- Keeps a robot's floating front bumper from lifting off the body.
- Datum: the bumper's centre, at its lower edge. The bumper is a half ring of 168 mm outer radius.
- Eight lugs end at the datum level, on a radius of 163.2 mm, at 7, 25, 58 and 80° from the left and right.
- The body's flange ends 0.3 mm above the datum level. Its edge has a radius of 162.9 mm about a point 1 mm behind the centre, and is notched round each lug, 11 to 13 mm wide, so that the lugs can move.
- Below the flange the body's wall has a radius of 155.5 mm.
- The bumper moves 4 mm back and 3 mm to either side, and must stay captive throughout. It can't do both in full at once: its wall, of 166 mm inner radius, stops on the flange's edge.
- Somebody may lift the robot by its bumper: 30 N.
- The floor is 24.7 mm below, and sills may brush past.
- 100,000 a year.

The strip has to reach under the flange at all times, yet not hit the body's wall when the bumper is pushed in. Its inner edge has a radius of 158.8 mm about a point 1 mm ahead of the centre. At the nose it overlaps the flange by 2.1 mm at rest, and still clears the wall by 0.3 mm after 4 mm of travel. On a slanting push the flange stops the bumper with at least 0.2 mm left.

It is moulded in ABS, 1.6 mm thick. A flat band of that size would twist, so a rim stands 1.6 mm down along the outer edge. Twenty-one short ribs run in from it at a pitch of 7°, and are left out where a screw's head needs the room.

Eight clearance holes of 2.5 mm match the lugs. A hand lifts in one place, so a single screw may take the whole 30 N. The flange bears on the strip up to 4.3 mm inside the screw, and the strip pries on the bumper's wall 2.8 mm outside it, which raises the pull to 30 x 7.1 / 2.8 = 76 N. A 2.2 x 6.5 screw has about 3 mm of full thread in its ABS lug. At a shear strength of 20 MPa that holds about π x 2.2 x 3 x 20 = 410 N. One face is flat, so the mould parts there.

CAD program (FreeCAD, mm):

```python
"""Bumper strip. It lies upside down: +z points to the floor, and the front is +y. The bumper's centre is at x = y = 0, its lower edge at z = BUMPER_Z."""

import FreeCAD as App
import Part
from FreeCAD import Vector
from math import cos, radians, sin, tan


def polar(r, angle):
    return r * cos(radians(angle)), r * sin(radians(angle))


def both(*points):
    """Each point and its mirror image across the centre line."""
    return [(side * x, y) for x, y in points for side in (1, -1)]


THIN = 1.6
DRAFT = 1
SMALL_CLEAR_D = 2.5
NOSE_R = 155.5
BUMPER_R = 168
BUMPER_Z = 71.3
BUMPER_END_Y = -2
STRIP_AT, STRIP_R, STRIP_RIM, STRIP_RIB_PITCH = (0, 1), 158.8, 1.6, 7
LUG_R = 163.2
LUG_ANGLES = (7, 25, 58, 80)
LUGS = both(*(polar(LUG_R, a) for a in LUG_ANGLES))
UP = Vector(0, 0, 1)


def outline(*corners):
    """A closed outline through (x, y, z)."""
    points = [Vector(*c) for c in corners]
    return Part.Face(Part.makePolygon(points + points[:1]))


def turned(*profile):
    """A profile in (r, z), revolved about an upright axis."""
    return outline(*[(r, 0, z) for r, z in profile]).revolve(Vector(0, 0, 0), UP, 360)


def pins(d, z0, z1, *centres):
    return [Part.makeCylinder(d / 2, z1 - z0, Vector(x, y, z0)) for x, y in centres]


def make_bumper_strip():
    z, r = BUMPER_Z, BUMPER_R
    top = z + THIN + STRIP_RIM
    strip = turned((NOSE_R, z), (r, z), (r - 0.1, top), (r - 1.5, top), (r - 1.6, z + THIN), (NOSE_R, z + THIN))
    rim = [e for e in strip.Edges if isinstance(e.Curve, Part.Circle) and abs(e.Curve.Radius - (r - 0.1)) < 0.001]
    strip = strip.makeFillet(0.8, rim)

    # The ends and the inner side lean in by the draft
    height = 6
    lean = height * tan(radians(DRAFT))
    end_y = BUMPER_END_Y + 3
    room = outline((-200, end_y, z), (-200, 200, z), (-200, 200, z + height), (-200, end_y + lean, z + height)).extrude(Vector(400, 0, 0))
    strip = strip.common(room)
    strip = strip.cut(Part.makeCone(STRIP_R, STRIP_R + lean, height, Vector(*STRIP_AT, z)))

    rib = outline(
        (STRIP_R + 2, -0.5, z + 1),
        (r - 1, -0.5, z + 1),
        (r - 1, -0.5, top - 0.2),
        (STRIP_R + 2, -0.5, z + THIN + 0.3),
    ).extrude(Vector(0, 1, 0))
    angles = [90 + STRIP_RIB_PITCH * k for k in range(-12, 13)]
    ribs = [rib.rotated(Vector(0, 0, 0), UP, a) for a in angles if all(abs(min(a, 180 - a) - lug) > 2 for lug in LUG_ANGLES)]
    strip = strip.multiFuse(ribs).removeSplitter()

    return strip.cut(pins(SMALL_CLEAR_D, z - 1, z + 5, *LUGS))


result = make_bumper_strip()
Part.show(result)
```
